The carriage of a laser cutter tows a cable chain that lies behind its sheet metal hood, and this part links the two. Datum is the middle of the hood's rear face at the level of the carriage plate's underside: the chain's end piece, 80 mm wide, has its flat underside 73 mm up and its middle 118 mm behind the face, with two M4 threads 30 mm apart across the chain, 41 mm left of the middle; on the hood, a hatch begins 98 mm up and a 10 mm key hole in the middle, 15 mm up, must stay free. Chain and lines are estimated at 3 kg, still to be weighed, which gives 107 N along the beam when the carriage is stopped at 35.5 m/s²; the bracket works among metal dust, and 200 a year are needed.

The chain's end needs a flat shelf well behind the hood, so I bend an angle from 5 mm S235, 50 mm wide, and weld its foot to the hood. The shelf's top lies at 73 mm and reaches 158 mm back, under the full width of the chain. Two 4.5 mm holes take the screws from below.

The foot points down. Upward, the hatch leaves only 25 mm; downward it gets 48 mm, of which the 37 mm below the bend lie flat against the hood. The bracket's edge stays 20 mm left of the middle, clear of the key hole.

A hard stop bends the shelf in its own plane: 107 N x 118 mm = 12.6 N m on a section 5 mm thick and 50 mm wide, or 6 N/mm². The full weight of chain and lines, about 30 N, bends it the weak way with 3.5 N m, or 17 N/mm². Both are low for S235. It is powder coated.

The model, in OpenSCAD:

```openscad
// X chain bracket. The origin lies 172 mm in front of the brief's datum, at the same height; x runs to the right, y to the front and z up.

$fn = 96;

CLEARANCE = 4.5;  // M4

HEAD_X = -450;
PLATE_T = 25;
HOOD_Y0 = -172;
HOOD_HOLE_Z = 100.5;
TOW_T = 5;
X_CHAIN_Y = -290;
X_CHAIN_X1 = HEAD_X - 10;  // the chain's last pin, 10 left of the hood's middle
X_CHAIN_PITCH = 62.5;
X_CHAIN_H = 55;
SCREW_PITCH = 30;
BEND_R = 6;  // inside radius
WIDTH = 50;
eps = 0.1;

shelf = HOOD_HOLE_Z - (X_CHAIN_H + TOW_T) / 2;
foot = HOOD_Y0 - TOW_T / 2;
end_x = X_CHAIN_X1 - HEAD_X;

function arc(center, r, from, to, steps = $fn / 4) =
    [for (k = [0 : steps])
        let (a = from + (to - from) * k / steps)
        center + r * [cos(a), sin(a)]];

// The section of a sheet of thickness t, bent down from the shelf to the foot; drawn in (y, z).
module folded(t, radius) {
    center = [foot - t / 2 - radius, shelf - t / 2 - radius];
    polygon(concat(
        [[X_CHAIN_Y - 40, shelf + t / 2]],
        arc(center, radius + t, 90, 0),
        [[foot + t / 2, PLATE_T], [foot - t / 2, PLATE_T]],
        arc(center, radius, 0, 90),
        [[X_CHAIN_Y - 40, shelf - t / 2]]
    ));
}

// Two screws through the shelf into the bar of the chain's end piece.
module chain_screws() {
    for (side = [-1, 1])
        translate([end_x - X_CHAIN_PITCH / 2, X_CHAIN_Y + side * SCREW_PITCH / 2, shelf - TOW_T / 2 - eps])
            cylinder(d = CLEARANCE, h = TOW_T + 2 * eps);
}

difference() {
    translate([end_x - 10 - WIDTH, 0, 0])
        rotate([90, 0, 90])
            linear_extrude(WIDTH)
                folded(TOW_T, BEND_R);
    chain_screws();
}
```
